This pin is the core of a mower's castor swivel. It clamps a stack together and carries a magnet that tells a sensor whether the nose is on the ground. Heights are from the underside of the fork plate, upward.

- Stack: fork plate 0 to 3 mm, with an 8.2 mm hole; thrust washer to 5; sleeve, 8.1 mm bore, to 41; washer to 42.6; M8 lock nut to 51.8.
- The ball is already in the fork when the nut is tightened, so no socket reaches the pin from below. It must hold itself while the nut turns.
- Ball surface: radius 43 mm, centred 50 mm below the datum and 20 mm behind the axis.
- Magnet: 5 mm diameter, 3 mm thick, its top face at 55 mm. A fixed roof stands at 56 mm.
- Worst load: 120 N upward on the ball, 20 mm off the axis.
- Damp, with splashed soil. Yearly need: 20,000.

The pin is a special M8 bolt, so I head it from 23MnB4, roll the thread and zinc-plate it.

It must hold itself while the nut turns, so a knurl under the head is to bite into the fork's 8.2 mm hole. It is 2.6 mm long and stays within the 3 mm plate. At 8.5 mm across it bites 0.15 mm a side, and still 0.1 mm in a hole punched 0.1 mm too wide. A knurl of 8.26 mm would bite only 0.03 mm a side: in such a hole it would have no grip, and the pin would spin with the lock nut. The hexagon head, 13 mm across flats and 4 mm high, clears the ball by over 4 mm.

The shank is 7.96 mm and slips through the sleeve. The load's moment is 120 × 20 = 2,400 N mm; even without help from the sleeve the shank would see only 48 MPa.

The last 15 mm are threaded, starting 2.5 mm below the sleeve's end, so the nut always clamps. At 53.5 mm long the pin passes the nut by 1.7 mm. A pocket 5.1 mm wide and 1.5 mm deep in the tip centres the magnet and puts its face at 55 mm.

The model, in build123d:

```python
"""Castor stem."""

import math
from build123d import *

GLUE = 0.1
FORK_T = 3
FORK_TOP = 96
STEM_AF, STEM_HEAD, STEM_THREAD, STEM_TIP = 13, 4, 15, 146.5  # M8
STEM_MAGNET_D, STEM_POCKET = 5, 1.5


def outline(corners, z=0, grow=0):
    """A closed wire through corners (x, y, radius), moved outward by grow."""
    points = [Vector(c[0], c[1], z) for c in corners]
    turn = math.copysign(1, sum(a.X * b.Y - b.X * a.Y for a, b in zip(points, points[1:] + points[:1])))
    runs = []
    for k, corner in enumerate(corners):
        come, go = (points[k] - points[k - 1]).normalized(), (points[(k + 1) % len(points)] - points[k]).normalized()
        bend = math.atan2(come.cross(go).Z, come.dot(go))
        out = Vector(come.Y + go.Y, -come.X - go.X).normalized() * turn
        convex = math.copysign(1, bend * turn)
        at = points[k] + out * (grow / math.cos(bend / 2))
        if len(corner) > 2 and corner[2]:
            radius = max(corner[2] + convex * grow, 0.4)
            leg = radius * math.tan(abs(bend) / 2)
            runs.append((at - come * leg, at - out * (convex * radius * (1 / math.cos(bend / 2) - 1)), at + go * leg))
        else:
            runs.append((at,))
    edges = []
    for run, following in zip(runs, runs[1:] + runs[:1]):
        if len(run) > 1:
            edges.append(Edge.make_three_point_arc(*run))
        edges.append(Edge.make_line(run[-1], following[0]))
    return Wire(edges)


def turned(profile):
    """A section (radius, z, corner radius) revolved about z."""
    return Solid.revolve(Plane.XZ.location * Face(outline(profile)), 360, Axis.Z)


def stem_length():
    return STEM_TIP - FORK_TOP + FORK_T


def stem_section(thread_r=4):
    """The shank, from under the head: a knurl for the fork, the seat of the sleeve, and the thread, whose nut clamps sleeve and fork."""
    length, run_out = stem_length(), stem_length() - STEM_THREAD
    return [(0, 0), (4.25, 0), (4.25, FORK_T - 0.4), (3.98, FORK_T), (3.98, run_out), (thread_r, run_out + 0.4), (thread_r, length + 3.2 - thread_r), (3.2, length), (0, length)]


with BuildPart() as stem:
    add(turned(stem_section()))
    with BuildSketch():
        RegularPolygon(STEM_AF / 2, 6, major_radius=False)
    extrude(amount=-STEM_HEAD)
    r, floor = (STEM_MAGNET_D + GLUE) / 2, stem_length() - STEM_POCKET
    add(turned([(0, floor - 0.6 * r), (r, floor), (r, stem_length()), (0, stem_length())]), mode=Mode.SUBTRACT)  # drilled, for the lift sensor's magnet

result = stem.part
```
